Please design the weatherproof outside of a 12 kV bushing that bends sideways. It must give at least 372 mm of creepage from the earthed clamp ring to the live rod, in rain and dirt.

It goes on a primed epoxy core. Measured from the tank wall, the core leaves its collar at 18 mm with a diameter of 86. It narrows to 68 round a knee at 60 mm, where the axis turns by 40.5°. From 45 mm past the knee it tapers from 42 to 35 over a length of 153, and there an 18 mm copper rod comes out.

A one-piece clamp ring with a bore of 101 mm is later threaded over the finished bushing, down to the collar. Yearly need: 6,000.

Silicone rubber sheds water, and it can be moulded straight on the primed core, so no joint is left for water to creep into. The bend lies in one plane, and the mould parts there. Its seam runs over the sheds and stands 0.3 mm proud.

The skin is 3 mm thick, also over the core's end. Six sheds stand 23.5 mm apart. The ring decides their size: the largest is 98 across, or 98.6 over the seam, and passes the 101 bore. They shrink to 84 toward the tip.

Each shed is 2.2 mm thick at its edge and about 8.5 at its root. Out and back, the six give about 295 mm. Necks, nose and the root round the knee add about 180, and the radii take back some 20. That leaves about 455 mm, against 372.

CAD program (build123d, mm):

```python
"""Splayed sheds."""

import math
from build123d import *

def heading(v):
    return math.degrees(math.atan2(v.Y, v.X))


POLE_PITCH = 135
PALM_PITCH = 280
ROD_D = 18
KNEE = 60
WRIST = 230
SPLAY = heading(Vector(WRIST - KNEE, PALM_PITCH - POLE_PITCH))
ROOT_D = 92
KNEE_D = 74
SKIN = 3
COLLAR_H = 18
SHED_PITCH, SHED_RS = 23.5, (49, 48, 47, 45.5, 44, 42)  # 456 of creepage at least
NECK_R, NOSE_R, SHED_L = 24, 20.5, 156
SEAM_W, SEAM_H = 0.8, 0.3  # the mould's parting line runs over the sheds on both sides
NECK_STRAIGHT, NECK_SPLAYED = 63, 45  # where the sheds begin: from the wall; from the knee
LOW = (Align.CENTER, Align.CENTER, Align.MIN)
CUT = Mode.SUBTRACT


def outline(*points):
    """A polygon; a third number on a point rounds that corner."""
    flat = [(p.X, p.Y) if isinstance(p, Vector) else p for p in points]
    if sum(p[0] * q[1] - q[0] * p[1] for p, q in zip(flat, flat[1:] + flat[:1])) < 0:
        flat.reverse()
    with BuildSketch() as sketch:
        Polygon(*[p[:2] for p in flat], align=None)
        for p in flat:
            if len(p) == 3:
                fillet(sketch.vertices().sort_by_distance((p[0], p[1], 0))[0], p[2])
    return sketch.sketch


def turn(*points, mode=Mode.ADD):
    """Revolves a profile of (radius, z) into the open part."""
    revolve(Plane.XZ * outline(*points), Axis.Z, mode=mode)


def shed_plane(splayed):
    """Where the row of sheds begins."""
    return Pos(0, 0, KNEE) * Rot(0, SPLAY, 0) * Pos(0, 0, NECK_SPLAYED) if splayed else Pos(0, 0, NECK_STRAIGHT)


def bushing_root(inset, splayed):
    """From the collar to the first shed, inset under the skin's outside."""
    with BuildPart() as root:
        if splayed:
            for at, d in ((Pos(0, 0, COLLAR_H), ROOT_D), (Pos(5, 0, KNEE - 2) * Rot(0, SPLAY / 2, 0), KNEE_D), (shed_plane(True), 2 * NECK_R)):
                with BuildSketch(Plane(at)):
                    Circle(d / 2 - inset)
            loft()
        else:
            r, neck, shoulder = ROOT_D / 2 - inset, NECK_R - inset, NECK_STRAIGHT - 1 - inset
            turn((0, COLLAR_H), (r, COLLAR_H), (r - 2, shoulder - 2, 7 - inset), (neck, shoulder), (neck, NECK_STRAIGHT), (0, NECK_STRAIGHT))
    return root.part


def core_outside(splayed):
    with BuildPart() as core:
        add(bushing_root(SKIN, splayed))
        with Locations(shed_plane(splayed)):
            Cone(NECK_R - SKIN, NOSE_R - SKIN, SHED_L - SKIN, align=LOW)
    return core.part


splayed = True

profile = []
for k, r in enumerate(SHED_RS):
    z = 7 + k * SHED_PITCH
    neck = NECK_R + (NOSE_R - NECK_R) * z / SHED_L
    profile += [(neck, z - 2, 2.5), (r, z - 1.1, 1), (r, z + 1.1, 1), (neck, z + 6.5, 3.5)]
section = [(0, 0), (NECK_R, 0), *profile, (NOSE_R, SHED_L, 4), (0, SHED_L)]
with BuildSketch() as seam:
    offset(outline(*section), SEAM_H)
    add(outline((ROD_D, 1), (ROOT_D, 1), (ROOT_D, SHED_L - 5), (ROD_D, SHED_L - 5)), mode=Mode.INTERSECT)
with BuildPart() as sheds:
    turn(*section)
    for side in (0, 180):
        extrude(Plane.XZ.rotated((0, 0, side)) * seam.sketch, SEAM_W / 2, both=True)
with BuildPart() as skin:
    add(bushing_root(0, splayed))
    add(shed_plane(splayed) * sheds.part)
    add(core_outside(splayed), mode=CUT)
    with Locations(shed_plane(splayed)):
        Cylinder(ROD_D / 2, SHED_L, align=LOW, mode=CUT)

result = skin.part
```
